Design the three legs and lower yoke of a 50 Hz transformer core, 10,000 a year. The coil slides over the centre leg: its bore is at least 50.35 x 90.35 mm, its former is 74 mm high with 0.3 mm paper on both ends, and its flanges reach 49 mm to each side of the leg's axis. Each turn of the coil takes 1.316 V. A flat yoke, 150 mm wide, 25 mm high and 90 mm deep, closes the legs' free ends, and the lower yoke rests on a steel foot that reaches 73 mm to each side of the axis over the same 90 mm. The assembly is dipped in varnish and baked.

The legs must carry the flux without saturating, and fit the coil. A 50 x 90 mm centre leg has 4,275 mm² of net iron, which gives 1.39 T at 50 Hz. The outer legs and the yoke each carry half the flux, so they are 25 mm wide.

I stamp 0.5 mm sheets of M400-50A, about 170 to a stack. Windows of 25 x 75 mm leave 1 mm beside the flange and 0.4 mm over the papered former. Two facing windows also make one 150 x 25 mm yoke sheet, so little steel is wasted.

Welds hold the sheets. A hollow 0.8 mm deep at each outer leg's end takes the seam to the upper yoke, and 3 mm radii on the lower corners leave room for the weld to the foot. All welds stay on the outer sides. The lower corners also have 8 mm holes.

CAD program (FreeCAD, mm):

```python
"""E stack. Origin on the joint with the I stack; the sheets are drawn as one block"""

import FreeCAD as App
import Part
from FreeCAD import Vector

LEG = 25
STACK = 90
CORE_HOLE = 8
CORE_W, WINDOW_H = 6 * LEG, 3 * LEG
SEAM_R, SEAM_DEPTH, CORNER_WELD = 14, 0.8, 3

Y = Vector(0, 1, 0)

stack = Part.makeBox(CORE_W, STACK, WINDOW_H + LEG,
                     Vector(-CORE_W / 2, -STACK / 2, -WINDOW_H - LEG))
corners = [e for e in stack.Edges
           if e.CenterOfMass.z < -WINDOW_H - LEG + 0.01
           and abs(e.CenterOfMass.x) > CORE_W / 2 - 0.01]
stack = stack.makeFillet(CORNER_WELD, corners)

cutters = []
for side in (-1, 1):
    window_x = side * 3 * LEG / 2
    cutters.append(Part.makeBox(LEG, STACK, WINDOW_H,
                                Vector(window_x - LEG / 2, -STACK / 2, -WINDOW_H)))
    hole_x = side * (CORE_W - LEG) / 2
    cutters.append(Part.makeCylinder(CORE_HOLE / 2, STACK,
                                     Vector(hole_x, -STACK / 2, -WINDOW_H - LEG / 2), Y))
    seam_x = side * (CORE_W / 2 + SEAM_R - SEAM_DEPTH)
    cutters.append(Part.makeCylinder(SEAM_R, STACK, Vector(seam_x, -STACK / 2, 0), Y))

result = stack.cut(cutters).removeSplitter()
Part.show(result)
```
